We need the long member of a cargo drone's frame, 400 a year. Origin at its middle, y along it, z up.

Its ends meet corner blocks at y = ±288. Each block pushes two prongs 30 mm into it, 25.6 mm wide and 65.6 mm high over both, glued with 0.2 mm a side. M5 screws enter the prongs from above and below, 8 and 22 mm from each end, through cover plates that lie at z = ±35.

A battery box stands against the inner side and hangs on M5 screws at y = ±75 and ±225, z = -5. Nobody can reach behind that wall with a spanner. Two motor cables of 6.5 mm and two thinner leads run lengthwise through the member.

At peak thrust a rotor lifts each end with 590 N, acting 752 mm from the member's middle. It works outdoors in rain.

Prongs inside and cables running through call for a hollow section, so this is a length of 6061-T6 box tube, sawn to 576 mm and drilled. The prongs with their glue gap set the inside at 26 by 66 mm. The plates set the outside height at 70 mm, which leaves a 2 mm wall and a width of 30 mm.

Bending at the middle is at most 590 N x 0.752 m = 443 N m. The section's 6700 mm³ turns that into 66 MPa, about a quarter of the alloy's yield, so a thicker wall would only add mass.

Four 5.5 mm holes pass through top and bottom for the prong screws. The box's screws need threads in a wall that is closed behind, so four 7 mm holes go through the inner wall only and take blind rivet nuts. They lie near mid-height, where bending stress is small.

The model, in CadQuery:

```python
"""Side rail."""

import cadquery as cq

FRAME_Z = 675
CLEARANCE = {3: 3.4, 4: 4.5, 5: 5.5, 6: 6.6, 8: 8.5}
TUBE_W, TUBE_H, TUBE_WALL, TUBE_R = 30, 70, 2, 1
BAY_Y = 288
PRONG_SCREWS = (8, 22)
TUB_SCREW_Y, TUB_SCREW_Z, RIVET_NUT_D = (-225, -75, 75, 225), 670, 7


def frame_tube(plane, half_length):
    outside = (
        cq.Workplane(plane)
        .sketch()
        .rect(TUBE_W, TUBE_H)
        .vertices()
        .fillet(TUBE_R)
        .finalize()
        .extrude(half_length, both=True)
    )
    inside = (
        cq.Workplane(plane)
        .rect(TUBE_W - 2 * TUBE_WALL, TUBE_H - 2 * TUBE_WALL)
        .extrude(half_length, both=True)
    )
    return outside.cut(inside)


prong_holes = (
    cq.Workplane("XY")
    .pushPoints([(0, end * (BAY_Y - d)) for end in (-1, 1) for d in PRONG_SCREWS])
    .circle(CLEARANCE[5] / 2)
    .extrude(TUBE_H, both=True)
)
rivet_nut_holes = (
    cq.Workplane("YZ", origin=(-TUBE_W / 2, 0, 0))
    .pushPoints([(y, TUB_SCREW_Z - FRAME_Z) for y in TUB_SCREW_Y])
    .circle(RIVET_NUT_D / 2)
    .extrude(2 * TUBE_WALL)
)

rail = frame_tube("XZ", BAY_Y).cut(prong_holes).cut(rivet_nut_holes)

result = rail
```
